Wet glass is wiped by a washable cover on a round carrier that turns at 19 rpm, pressed on by 30 N of suction; 200,000 are needed a year. The carrier has a radius of 68 mm, a flat sole at 3 mm from the glass, a 2 mm rounded edge and a rim that ends 9.3 mm from the glass. Pips 1.2 mm high on the sole drive the cover. About 1 l/s of air must pass through it to the fan. The owner changes it by hand. A collar of radius 57.4 mm stands inside the rim, the body's floor is 16 mm from the glass, and the next carrier's axis is 146 mm away.

The cover has to wipe, let air through and make a fair seal at its edge. Microfibre 3 mm thick does all three, and the pips can sink 1.2 mm into it without touching the glass.

It is a cap: a full round face, a side wall and a hem that turns in over the rim. The face is closed across the middle, so the fan draws only through cloth and grit stays out.

The cap is made to a former 0.3 mm smaller in radius than the carrier and stretches over the carrier, so it sits without folds. Outside it measures 141.4 mm as drawn and 142 mm on the carrier, which leaves 4 mm to its neighbour. The hem's opening is 117 mm across, 1.1 mm clear of the collar and well inside the rim, so an elastic sewn in there keeps it on. The hem's edge is rounded.

The model, in FreeCAD:

```python
"""Cloth."""

import FreeCAD as App
import Part
from FreeCAD import Vector

PAD_R, CLOTH_T, HEM_R = 71, 3, 58.5
RING_R = PAD_R - CLOTH_T
RING_TOP = 9.5
RING_ROUND = 2
CLOTH_STRETCH = 0.3


def cloth_former(grow=0):
    """The inside of the cloth, a little smaller than its ring, grown by a thickness."""
    former = Part.makeCylinder(
        RING_R - CLOTH_STRETCH + grow,
        RING_TOP - CLOTH_T + 2 * grow,
        Vector(0, 0, CLOTH_T - grow),
    )
    rims = [e for e in former.Edges if isinstance(e.Curve, Part.Circle)]
    return former.makeFillet(RING_ROUND + grow, rims)


# A porous microfibre cap, through which the fan draws. The elastic gathers its hem, which is drawn smooth
cloth = cloth_former(CLOTH_T).cut(cloth_former())
cloth = cloth.cut(Part.makeCylinder(HEM_R, CLOTH_T, Vector(0, 0, RING_TOP)))
hem = [
    e
    for e in cloth.Edges
    if isinstance(e.Curve, Part.Circle)
    and abs(e.Curve.Radius - HEM_R) < 1e-3
    and abs(e.Curve.Center.z - RING_TOP) < 1e-3
]
cloth = cloth.makeFillet(CLOTH_T - 0.2, hem)

result = cloth
Part.show(result)
```
